- Carries one row of eight magnets on a servo motor's shaft and closes their magnetic circuit.
- Two cores stand end to end on each shaft. Their magnet rows must be 7.5° apart.
- Shaft: 44.05 mm diameter. One key, 12 mm wide and 40 mm long, is centred on the joint between the cores; its top is 25 mm from the axis.
- Magnets: 22.5 mm long, seated at 47.5 mm radius, 1.5 mm thick at their edges, with 2 mm between neighbours. They are bonded and must be placed without a jig.
- Peak torque 14.25 N m on each core, both ways, at up to 2500 rpm and about 100 °C.
- 24,000 a year.

The two rows could take two different cores, but one will do if it can be turned over. I set the magnet ribs 3.75° off the keyway's centre line. Reversed on the same key, the ribs fall 3.75° to the other side, and the rows stand 7.5° apart.

The section is constant along the axis, so at 24,000 a year I press and sinter it from iron powder, which carries the flux well. The body is 95 mm across and 22.5 mm long. Eight ribs, 1.8 mm wide and 1 mm high, leave each magnet 0.1 mm a side and stay below its 1.5 mm edge.

The bore is finished to 44 H7 for a press fit, with 0.5 mm chamfers at both ends, since either end may lead. The keyway is 12.04 mm wide and clears the key's top by 0.3 mm. If the key took all the torque, its 14 mm of straight flank would see about 12 MPa.

The part in CadQuery (millimetres):

```python
"""Rotor core."""

import cadquery as cq

EDGE = 0.5                                      # lead-in chamfer
SINTER_STOCK = 0.4
SHEET = 0.5
SHEETS = 90
STACK_L = SHEET * SHEETS
POLES, SKEW, CORE_D, CORE_BORE, CORE_L = 8, 7.5, 95, 44, STACK_L / 2
POLE_RIB = (1.8, 1)
CORE_KEY = (12, 8, 40, 5)
KEYWAY_PLAY = (0.04, 0.3)


def keyed_bore(bore, key, length):
    """The hole as it is sintered."""
    width, high, _, depth = key
    keyway = (
        cq.Workplane("XY")
        .box(width + KEYWAY_PLAY[0], bore / 2 - depth + high + KEYWAY_PLAY[1], length, centered=(True, False, False))
        .edges("|Z")
        .fillet(0.3)
    )
    return cq.Workplane("XY").circle(bore / 2 - SINTER_STOCK).extrude(length).union(keyway)


RIB_ANGLE = 90 + SKEW / 2      # a core that is turned over on the key stands SKEW from the other


def core_blank(length):
    ribs = (
        cq.Workplane("XY")
        .polarArray(CORE_D / 2, RIB_ANGLE, 360, POLES)
        .rect(2 * POLE_RIB[1], POLE_RIB[0])
        .extrude(length)
    )
    return cq.Workplane("XY").circle(CORE_D / 2).extrude(length).union(ribs)


def bore_cutter(bore, length):
    return (
        cq.Workplane("XZ")
        .polyline([(0, 0), (bore / 2 + EDGE, 0), (bore / 2, EDGE), (bore / 2, length - EDGE), (bore / 2 + EDGE, length), (0, length)])
        .close()
        .revolve(360, (0, 0, 0), (0, 1, 0))
    )


result = (
    core_blank(CORE_L)
    .cut(keyed_bore(CORE_BORE, CORE_KEY, CORE_L))
    .cut(bore_cutter(CORE_BORE, CORE_L))
)
```
